- Keeps a small brushed motor from turning in a moulded gear case.
- Datum: the motor's shaft axis and front face.
- Motor: can 27.7 mm across; round boss 10 mm across and 2.6 mm high; two M2.5 threads, 4 mm deep, 16 mm apart on a line through the axis. The screws are 4 mm long.
- Case: a slot across the shaft, its floor 13 mm from the axis. It is about 1.5 mm wide at the mouth and 1.3 mm at the floor. The motor is lowered into it, with the plate already fitted.
- On the other side, a round roof of 13.85 mm radius closes over motor and plate.
- Torque: 22 mN m running, 36 mN m at peak, in both directions. Another bearing takes the thrust.
- 60,000 a year; grease and some damp.

The load is small: 36 mN m at a 13.5 mm lever is under 3 N. What matters is a flat piece that fits a narrow slot and takes screws without creeping. Stamped galvanised steel does that cheaply at 60,000 a year.

At 1.21 mm thick, the plate enters the slot freely and has about 0.1 mm of play at its floor. It also leaves the 4 mm screws 2.8 mm of thread in the motor.

The foot is straight and 27 mm wide, 12.9 mm from the axis, so it stands just clear of the slot's floor and can't turn in it. The other end is nearly a half circle. It reaches 13.7 mm at most, which clears the round roof.

A 10.1 mm bore centres the plate on the motor's boss, and the 2.7 mm screw holes leave the boss to do that. The bore is pierced first and pilots the strip for the other cuts.

CAD program (build123d, mm):

```python
"""Motor plate. On the motor's face, z along the shaft; its square foot stands in the case's slot and takes the torque."""

from build123d import *

THIN = 2
FLOOR = 22
MOTOR_Z = 37
MOTOR_D = 27.7
MOTOR_HOLES = 16
PLATE_T = 1.21


def rounded(corners):
    """A face through (x, y, corner radius)."""
    corners = [(*c, 0)[:3] for c in corners]
    area = sum(a[0] * b[1] - b[0] * a[1] for a, b in zip(corners, corners[1:] + corners[:1]))
    corners = corners if area > 0 else corners[::-1]
    with BuildSketch(mode=Mode.PRIVATE) as s:
        Polygon(*[c[:2] for c in corners], align=None)
        for x, y, r in corners:
            if r:
                fillet(s.vertices().sort_by_distance((x, y, 0))[0], r)
    return s.sketch.face()


PLATE_R, PLATE_FOOT, PLATE_BORE, PLATE_HOLE = MOTOR_D / 2 - 0.35, MOTOR_Z - FLOOR - THIN - 0.1, 10.1, 2.7
PLATE_CORNERS = [(-PLATE_R, -PLATE_FOOT, 1), (PLATE_R, -PLATE_FOOT, 1), (PLATE_R, PLATE_R, PLATE_R - 0.5), (-PLATE_R, PLATE_R, PLATE_R - 0.5)]

with BuildPart() as p:
    with BuildSketch():
        add(rounded(PLATE_CORNERS))
        Circle(PLATE_BORE / 2, mode=Mode.SUBTRACT)
        with Locations((MOTOR_HOLES / 2, 0), (-MOTOR_HOLES / 2, 0)):
            Circle(PLATE_HOLE / 2, mode=Mode.SUBTRACT)
    extrude(amount=PLATE_T)

result = p.part
```
